On the front of a battery vehicle, two of these take the charging current from a dock; 200 a year.
- Dock: a sprung shoe for each, 100 wide and 10 high, 54 V and 60 A. The vehicle may stop 15 mm to either side, and 3 mm high or low.
- The shoe slides on with a light wipe, several times a day, and must not catch.
- The part sits in a plastic block, in a pocket 11 deep, and must stand out of it for the shoe. The next one is 38 away, centre to centre. Midway between the two, 45 to either side of the middle, sit two metal signal pins for 24 V, with heads of 10 mm diameter.
- Screws and leads come from behind through metal sleeves of 11 mm diameter, 108 apart, that end at the pocket's floor and carry the current. Nothing may show in front.

The shoe's wandering sets the face: 100 plus twice 15 is 130 long, and 10 plus twice 3 is 16 high. A bar of 150 x 20 keeps a flat of 148 x 18 inside its chamfers, and leaves 18 mm between the two bars. The signal pins' heads take 10 of these, so 4 mm are left from a head to each bar, which is enough for 54 V.

Current doesn't size it: 60 A over 20 x 15 mm is 0.2 A/mm². The 15 mm thickness comes from the screws. Two blind M6 threads enter from behind, 9.5 deep, and with the drill's point they end 1 mm short of the front. It also lets the bar stand 4 mm out of its pocket.

Copper keeps the contact cool, and tin keeps it from tarnishing. The front edges are chamfered by 1 mm and the corners rounded by 5, so that the shoe rides on without catching. Flat bar is close to size already, so two milling set-ups finish it.

CAD program (CadQuery, mm):

```python
"""Contact bar."""

import cadquery as cq

BAR_L = 150
BAR_H = 20
BAR_T = 15
BAR_SCREW_X = 54
PITCH = {3: 0.5, 4: 0.7, 5: 0.8, 6: 1, 8: 1.25, 10: 1.5, 12: 1.75}


def blind_thread(d, depth):
    """The room of a tapped blind hole that goes up from z = 0: thread, core hole, drill point."""
    core, floor = (d - PITCH[d]) / 2, depth + 3 * PITCH[d]
    return (
        cq.Workplane("XZ")
        .polyline([(0, 0), (d / 2, 0), (d / 2, depth), (core, depth), (core, floor), (0, floor + 0.6 * core)])
        .close()
        .revolve(360, (0, 0, 0), (0, 1, 0))
    )


BAR_R = 5

bar = (
    cq.Workplane("XY")
    .box(BAR_L, BAR_H, BAR_T, centered=(True, True, False))
    .edges("|Z")
    .fillet(BAR_R)
    .faces(">Z")
    .edges()
    .chamfer(1)
)
for x in (-BAR_SCREW_X, BAR_SCREW_X):
    bar = bar.cut(blind_thread(6, 9.5).translate((x, 0, 0)))

result = bar
```
